- Drives a bar to and fro by its rack, at about 3.26 m/s with the shaft at 600 rpm.
- Rack: module 2, 20° pressure angle, 20 mm wide, hardened.
- Shaft: 20 mm across with a 6 x 6 x 28 mm key that stands 2.5 mm proud. The shaft's shoulder is 25 mm above the rack's middle; a screw and a 30 mm washer clamp from below. The shoulder is 25 mm across, and the fixed case of the reducer that turns the shaft ends around it at the same height.
- Between rack and shoulder is a plate with a 40 mm bore, from 13 to 24 mm above the rack's middle.
- Peak force at the teeth: 1,310 N, reversing at every stroke, fifteen cycles a minute, two shifts a day. A runaway may bring 3.9 kN once.
- A guard leaves 56 mm of radius around the teeth, and a window leaves 26 mm of height.
- Backlash about 0.1 mm; a felt oils the rack.
- 150 a year.

At 600 rpm, 3.26 m/s asks for a pitch radius of about 52 mm. With module 2 that makes 52 teeth: 52 mm radius, 327 mm a turn and 54 mm at the tips, inside the guard's 56.

The face is 20 mm wide like the rack. With a form factor of about 0.41 the tooth root sees 1,310 / (20 x 2 x 0.41) = 80 MPa, and 240 MPa once in a runaway, so wear decides, not strength. That is why it is C45, hobbed and then induction hardened, with the bore ground afterwards.

A 36 mm hub rises through the plate's 40 mm bore to the shaft's shoulder. It makes the bore 35 mm long, so the whole key bears: 68 N m on a 10 mm radius is 6.8 kN, or 97 MPa on 28 x 2.5 mm. A runaway triples that, to near the steel's yield. The teeth are 0.05 mm thin, which is half of the backlash.

The hub's last millimetre is only 24 mm across. At the full 36 mm its top would rub on the reducer's fixed case: both would be 25 mm above the rack's middle, and the gap nil. Turned back, the hub touches the shaft's 25 mm shoulder alone, and its rim stays 1 mm below the case.

The part in CadQuery (millimetres):

```python
"""Pinion."""

import math
import cadquery as cq


MODULE = 2
PINION_TEETH = 52
PRESSURE_ANGLE = 20
BACKLASH = 0.1
FACE_W = 20
PINION_R = MODULE * PINION_TEETH / 2
REDUCER_SHAFT = 20
HUB_D = 36
HUB_TOP = 25
HUB_SEAT = (24, 1)  # meets the shaft's shoulder: across, high
KEY = (6, 28)
KEY_DEEP = 2.8


def pinion_outline():
    """Involute teeth; one points along +x."""
    angle = math.radians(PRESSURE_ANGLE)
    base, root, tip = PINION_R * math.cos(angle), PINION_R - 1.25 * MODULE, PINION_R + MODULE

    def flank(radius, tooth, side):
        roll = math.acos(base / radius)
        half = (math.pi * MODULE - BACKLASH) / 4 / PINION_R + math.tan(angle) - angle - math.tan(roll) + roll
        turn = 2 * math.pi * tooth / PINION_TEETH + side * half
        return (radius * math.cos(turn), radius * math.sin(turn))

    outline = cq.Workplane("XY", origin=(0, 0, -FACE_W / 2)).moveTo(*flank(root, 0, -1))
    for k in range(PINION_TEETH):
        if k > 0:
            outline = outline.lineTo(*flank(root, k, -1))
        outline = (
            outline
            .threePointArc(flank(PINION_R, k, -1), flank(tip, k, -1))
            .lineTo(*flank(tip, k, 1))
            .threePointArc(flank(PINION_R, k, 1), flank(root, k, 1))
        )
    return outline.close()


def make_pinion():
    hub = cq.Workplane("XY").circle(HUB_D / 2).extrude(HUB_TOP - HUB_SEAT[1])  # stays clear of the reducer's fixed case
    seat = cq.Workplane("XY").circle(HUB_SEAT[0] / 2).extrude(HUB_TOP)
    bottom = cq.Workplane("XY", origin=(0, 0, -FACE_W / 2))
    bore = bottom.circle(REDUCER_SHAFT / 2).extrude(HUB_TOP + FACE_W / 2)
    keyway = bottom.box(
        REDUCER_SHAFT / 2 + KEY_DEEP, KEY[0], HUB_TOP + FACE_W / 2, centered=(False, True, False)
    )
    return pinion_outline().extrude(FACE_W).union(hub).union(seat).cut(bore).cut(keyway)


result = make_pinion()
```
